Two temperature-sensor leads leave a motor's winding through a window in a cast aluminium floor. Something has to keep the metal's edge off them.

- Floor: 3 mm thick.
- Window: a slot with round ends, curved about the motor's axis at 20.7 mm radius. Its centreline spans 16 degrees. It is 4.4 mm wide on the rear side and narrows to 4.0 mm on the winding's side.
- Leads: 1 mm each. Their plug, 4.1 x 2.4 mm in section, must pass through the fitted part.
- It goes in from the rear by hand and must stay there under vibration.
- Winding heat: up to 130 °C.
- Yearly need: 6,000.

At 130 °C, and pushed in by hand, the part needs a soft rubber that stands heat: silicone, compression-moulded. The mould parts under the lip, and the barb is stripped out by stretching.

The body follows the curved window at 4.4 mm wide. Where the window narrows to 4.0 mm the rubber is squeezed by 0.2 mm a side, which keeps it from rattling.

On the rear side a lip 1.2 mm thick overlaps the edge by 0.8 mm and stops the part. On the winding's side a barb stands out 0.6 mm past the window's edge behind the 3 mm floor, then tapers over 1.5 mm to less than the window's width, so it finds its own way in.

The opening is 2.4 mm wide and about 8 mm long. The plug's 4.1 x 2.4 mm section passes with the rubber giving a little, and the leads then lie against silicone only.

The part in CadQuery (millimetres):

```python
"""Lead grommet. Lip and barb take the rear shield's floor between them."""

import math

import cadquery as cq

WAY_ANGLE = 289
REAR_L = 17.2
REAR_FLOOR = 14.2
WINDOW_R, WINDOW_W, WINDOW_ARC = 20.7, 4.4, 16  # way of the thermistor leads and their plug
GROMMET_LIP, GROMMET_T, GROMMET_L, GROMMET_BARB = 0.8, 1.2, 4.5, 0.4


def polar(radius, angle):
    return radius * math.cos(math.radians(angle)), radius * math.sin(math.radians(angle))


def window_outline(width, z):
    inner, outer = WINDOW_R - width / 2, WINDOW_R + width / 2
    start, end = WAY_ANGLE - WINDOW_ARC / 2, WAY_ANGLE + WINDOW_ARC / 2
    return (
        cq.Workplane("XY", origin=(0, 0, z))
        .moveTo(*polar(outer, start))
        .threePointArc(polar(outer, WAY_ANGLE), polar(outer, end))
        .tangentArcPoint(polar(inner, end), relative=False)
        .threePointArc(polar(inner, WAY_ANGLE), polar(inner, start))
        .tangentArcPoint(polar(outer, start), relative=False)
        .close()
    )


wall = REAR_L - REAR_FLOOR
barb = cq.Solid.makeLoft(
    [
        window_outline(WINDOW_W + 2 * GROMMET_BARB, -wall).val(),
        window_outline(WINDOW_W - 2 * GROMMET_BARB, -GROMMET_L).val(),
    ],
    True,
)
grommet = (
    window_outline(WINDOW_W + 2 * GROMMET_LIP, 0).extrude(GROMMET_T)
    .union(window_outline(WINDOW_W, 0).extrude(-wall))
    .union(cq.Workplane(obj=barb))
    .cut(window_outline(WINDOW_W - 2, 0).extrude(GROMMET_L, both=True))
)

result = grommet
```
